This is the right side of a welded, tape-guided tow cart, and the frame's main beam; we need 250 a year. Measure y forward from the cart's rear face, z from the floor, and inward from the wall's outer face. The wall runs from the inner face of a 4 mm rear panel to y = 1473, between z = 25 and the covers' seat at z = 272. At the nose it must stay under a line from y = 1385, z = 272 to y = 1473, z = 205. Doors need openings from below: y = 195 to 638 up to z = 138 (118 over the first 12 mm), and y = 943 to 1350 up to z = 220. Behind y = 204 a hatch needs a seat at z = 272 with M5 clinch nuts 47 inward at y = 45 and 178, and an M5 clearance hole 17 inward at y = 186. The rear panel's lip covers the first 30 mm there. The top edge carries 446 N midway over the front opening.

One 4 mm S235 sheet, laser-cut and bent once, makes both wall and hatch seat, so no ledge has to be welded on for the hatch. The weak place is the strip over the front opening, 52 mm deep and 407 long. Taken as a simple beam it sees 446 × 407 / 4 = 45 N m, and 45,000 / (4 × 52² / 6) = 25 MPa.

The seat is a flange reaching 60 mm inward at the tail. Its rear corner is cut on a mitre, about 1.5 mm clear of the panel's lip, and a 4 mm relief at its front end lets the bend stop cleanly. The clinch-nut holes are 6.4 mm, the clearance hole 6.5.

Both door openings run out through the lower edge and have 3 mm radii in their upper corners, except at the rear one's step. There is a 20 mm lifting hole near the nose, and a 32 mm hole at y = 266.

The model, in CadQuery:

```python
"""Right wall."""

import cadquery as cq

LENGTH, WIDTH, HEIGHT, SKIRT = 1473, 490, 275, 25
COVER_T = 3
FRAME_T = 4
HALF = WIDTH / 2
DECK = HEIGHT - COVER_T
NOSE_Y, NOSE_Z = 1385, 205
REAR_OPENING = (195, 638, 138)  # from y, to y, top
REAR_OPENING_STEP = (12, 20)
FRONT_OPENING = (943, 1350, 220)
SIDE_HOLE, SIDE_HOLE_D = (266, 202), 32
LIFT_HOLE, LIFT_HOLE_D = (1375, 250), 20
TAIL_Y, TAIL_FLANGE, TAIL_LIP = 204, 60, 30
CLINCH_HOLE = {4: 5.4, 5: 6.4, 6: 8.7}
FRAME_GAP = 1.5  # between a loose panel and the welded frame
HATCH_SCREWS = [(x, y) for x in (-198, 198) for y in (45, 178)]
TAIL_SCREWS = [(-228, 186), (228, 186)]

(r0, r1, r_top), (f0, f1, f_top), (step_y, step_z) = REAR_OPENING, FRONT_OPENING, REAR_OPENING_STEP
bend, relief = DECK - 2 * FRAME_T, DECK - 3 * FRAME_T

# Side plate; a third number is that corner's own radius
corners = [
    (FRAME_T, SKIRT), (r0, SKIRT), (r0, r_top - step_z), (r0 + step_y, r_top - step_z), (r0 + step_y, r_top), (r1, r_top, 3), (r1, SKIRT),
    (f0, SKIRT), (f0, f_top, 3), (f1, f_top, 3), (f1, SKIRT), (LENGTH, SKIRT, 3), (LENGTH, NOSE_Z, 10), (NOSE_Y, DECK, 20),
    (TAIL_Y + FRAME_T, DECK), (TAIL_Y + FRAME_T, relief, 1.5), (TAIL_Y, relief, 1.5), (TAIL_Y, bend), (FRAME_T, bend)]
wall = cq.Workplane("YZ").polyline([c[:2] for c in corners]).close().extrude(-FRAME_T)
for y, z, radius in [c for c in corners if len(c) > 2]:
    wall = wall.edges(cq.selectors.NearestToPointSelector((-FRAME_T / 2, y, z))).fillet(radius)

# Bent tail flange
flange = (
    cq.Workplane("XZ", origin=(0, TAIL_Y, 0))
    .moveTo(0, relief - FRAME_T)
    .lineTo(0, bend)
    .tangentArcPoint((-2 * FRAME_T, DECK), relative=False)
    .lineTo(-TAIL_FLANGE, DECK)
    .lineTo(-TAIL_FLANGE, DECK - FRAME_T)
    .lineTo(-2 * FRAME_T, DECK - FRAME_T)
    .tangentArcPoint((-FRAME_T, bend), relative=False)
    .lineTo(-FRAME_T, relief - FRAME_T)
    .close()
    .extrude(TAIL_Y - FRAME_T)
)

mitre = TAIL_LIP + FRAME_GAP
side = cq.Workplane("YZ")
deck = cq.Workplane("XY", origin=(0, 0, DECK))
result = (
    wall.union(flange)
    .copyWorkplane(deck)
    .polyline([(-2 * FRAME_T, FRAME_T), (-FRAME_T - mitre, mitre), (-TAIL_FLANGE, mitre), (-TAIL_FLANGE, FRAME_T)])
    .close()
    .cutBlind(-FRAME_T)
    .copyWorkplane(side)
    .pushPoints([SIDE_HOLE])
    .circle(SIDE_HOLE_D / 2)
    .cutBlind(-FRAME_T)
    .copyWorkplane(side)
    .pushPoints([LIFT_HOLE])
    .circle(LIFT_HOLE_D / 2)
    .cutBlind(-FRAME_T)
    .copyWorkplane(deck)
    .pushPoints([(x - HALF, y) for x, y in HATCH_SCREWS if x > 0])
    .circle(CLINCH_HOLE[5] / 2)
    .cutBlind(-FRAME_T)
    .copyWorkplane(deck)
    .pushPoints([(x - HALF, y) for x, y in TAIL_SCREWS if x > 0])
    .circle(6.5 / 2)
    .cutBlind(-FRAME_T)
)
```
